- Holds a robot head's nodding servo on an aluminium block, 80 wide and 40 deep, that may be drilled.
- Datum: the block's top, under the middle of the nod axis. The axis runs sideways, 16 above it and 3.5 in front of the block's middle.
- The servo body is 33 wide and 21 deep, rounded 10.5 below the axis, and swings 25° each way.
- Its two output discs, 15.5 across, face outward, 38 apart. Each has a centring boss 2.4 long: 4 mm on the driven side, 5.5 mm on the idle side. The idle disc can slide 0.6 inward to suit its mount.
- M2.5 threads on a 5.75 radius: both discs at 30° either side of straight down, the driven disc also level in front and behind.
- Wires with plugs already fitted leave through the idle boss.
- Loads: 4 N m of nod, 2.5 N m of turning about the vertical, a 32 N push 139.5 above the block. Heading within 0.1°.
- Ten needed yearly.

The plugs cannot pass a closed hole, so the head has to drop in from above. Both legs therefore have slots open at the top, 4.1 and 5.6 mm wide for the two bosses, with flared mouths.

A U of 2 mm S355 gives this cheaply: laser-cut flat, both legs folded up, 42 mm wide outside and 24 mm high. On the driven side two of the four screws are countersunk; their cones leave no play when the nod reverses.

For heading, the foot drops over two dowels 22 mm apart. After bending, the holes for them are drilled and reamed through foot and block in one clamping, as laser-cut ones would not match closely enough. The foot's are then reamed 0.03 mm over size: 0.015 / 11 is 0.08° of play each way. Errors in the holes' places add to that, so the heading is to be tested. The idle boss also has 0.05 mm of room each way in its slot, 40 mm from the driven leg: 0.05 / 40 is 0.07°. Left to chance, the two would make 0.15° against the 0.1° allowed. So the foot is first turned to both ends of its play under a dial gauge and screwed down midway. The idle disc's screws are tightened last, with the head held square to the block. 0.08° of play is then left, and 0.02° for errors in this setting, which is 0.03 mm over the block's width. The idle disc's screws hold it by friction, about 360 N, against the 63 N that the turning torque brings. The dowels carry the turning torque, so two M2.5 screws only hold the foot down. Their heads stay 1.6 mm clear of the servo.

The foot widens to a 30 mm disc. Its edge lies 15 mm out instead of 10.5, which lowers the pull on the worse screw from about 250 to 180 N under the push.

CAD program (FreeCAD, mm):

```python
"""Neck bracket."""

import math
import FreeCAD as App
import Part
from FreeCAD import Vector

LEFT = Vector(-1, 0, 0)
BOTH = (-1, 1)
QUARTER = 6.35  # 1/4-20 UNC, the tripod thread
CLEAR = {2: 2.4, 2.5: 2.9, 3: 3.4, QUARTER: 6.8}  # clearance drills
LEAD_IN = 0.3  # mouths of seats, ends of shafts
TILT_Z = 92
NECK_Z = 166
DOWEL_D = 3
DOWEL_SLIP = 0.03
BRACKET_H = 32
PLATE_T = 6
BLOCK = (80, 40, 20)
BLOCK_Z = TILT_Z + BRACKET_H + PLATE_T
NECK_W, NECK_DEEP, NECK_H, NECK_T, NECK_BEND_R, NECK_CORNER = 42, 21, 24, 2, 2, 4
NECK_FOOT_Z = BLOCK_Z + BLOCK[2]
NECK_SCREW_Y, NECK_BASE_D = 6, 30
NECK_DOWELS = [(s * 11, 0) for s in BOTH]
DISC_BOSSES = (5.5, 4)
SLOT_PLAY, SLOT_MOUTH = 0.1, 1  # the bosses drop into slots in the legs, wires and all; the head is squared before the idle disc is tightened
HORN_SCREW_R, HORN_LOW, HORN_SUNK = 5.75, (240, 300), (0, 180)  # angles of the screws; the sunk ones are in the horn only
SUNK_HEAD_D = 5.6  # ISO 10642 M2.5


def polar(r, angle):
    return (r * math.cos(angle), r * math.sin(angle))


def horn_spots(angles):
    return [polar(HORN_SCREW_R, math.radians(angle)) for angle in angles]


def neck_slot(boss):
    """The corners (y, z from the axis) of a leg's slot above its round bottom."""
    r, top = (boss + SLOT_PLAY) / 2, NECK_FOOT_Z + NECK_H - NECK_Z
    half = [(r, 0), (r, top - 2 * SLOT_MOUTH), (r + SLOT_MOUTH, top), (r + SLOT_MOUTH, top + 1)]
    return [*half, *[(-y, z) for y, z in reversed(half)]]


def bent_block(width, z, r):
    """A block as deep as the neck, standing at height z, its two lower edges along y rounded."""
    block = Part.makeBox(width, NECK_DEEP, NECK_H, Vector(-width / 2, -NECK_DEEP / 2, z))
    bends = [e for e in block.Edges
             if abs(e.CenterOfMass.z - z) < 1e-3 and abs(abs(e.CenterOfMass.x) - width / 2) < 1e-3]
    return block.makeFillet(r, bends)


axis_z, sink = NECK_Z - NECK_FOOT_Z, (SUNK_HEAD_D - CLEAR[2.5]) / 2

yoke = bent_block(NECK_W, 0, NECK_BEND_R + NECK_T).cut(bent_block(NECK_W - 2 * NECK_T, NECK_T, NECK_BEND_R))
corners = [e for e in yoke.Edges
           if abs(e.CenterOfMass.z - NECK_H) < 1e-3 and abs(abs(e.CenterOfMass.y) - NECK_DEEP / 2) < 1e-3]
yoke = yoke.makeFillet(NECK_CORNER, corners)
yoke = yoke.fuse(Part.makeCylinder(NECK_BASE_D / 2, NECK_T)).removeSplitter()

tools = []
for side, boss in zip(BOTH, DISC_BOSSES):
    out = Vector(side, 0, 0)
    points = [Vector(0, y, axis_z + z) for y, z in neck_slot(boss)]
    bottom = Part.Arc(points[-1], Vector(0, 0, axis_z - (boss + SLOT_PLAY) / 2), points[0]).toShape()
    slot = Part.Face(Part.Wire(Part.makePolygon(points).Edges + [bottom]))
    tools.append(slot.extrude(out * NECK_W))
    for y, z in horn_spots(HORN_LOW):
        tools.append(Part.makeCylinder(CLEAR[2.5] / 2, NECK_W, Vector(0, y, axis_z + z), out))

for y, z in horn_spots(HORN_SUNK):
    spot = Vector(NECK_W / 2, y, axis_z + z)
    tools.append(Part.makeCone(SUNK_HEAD_D / 2, CLEAR[2.5] / 2, sink, spot, LEFT))
    tools.append(Part.makeCylinder(CLEAR[2.5] / 2, NECK_T, spot, LEFT))

for s in BOTH:
    tools.append(Part.makeCylinder(CLEAR[2.5] / 2, NECK_T, Vector(0, s * NECK_SCREW_Y, 0)))

dowel_r = (DOWEL_D + DOWEL_SLIP) / 2
for x, y in NECK_DOWELS:
    tools.append(Part.makeCone(dowel_r + LEAD_IN, dowel_r, LEAD_IN, Vector(x, y, 0)))
    tools.append(Part.makeCylinder(dowel_r, NECK_T, Vector(x, y, 0)))

result = yoke.cut(tools).removeSplitter()
Part.show(result)
```
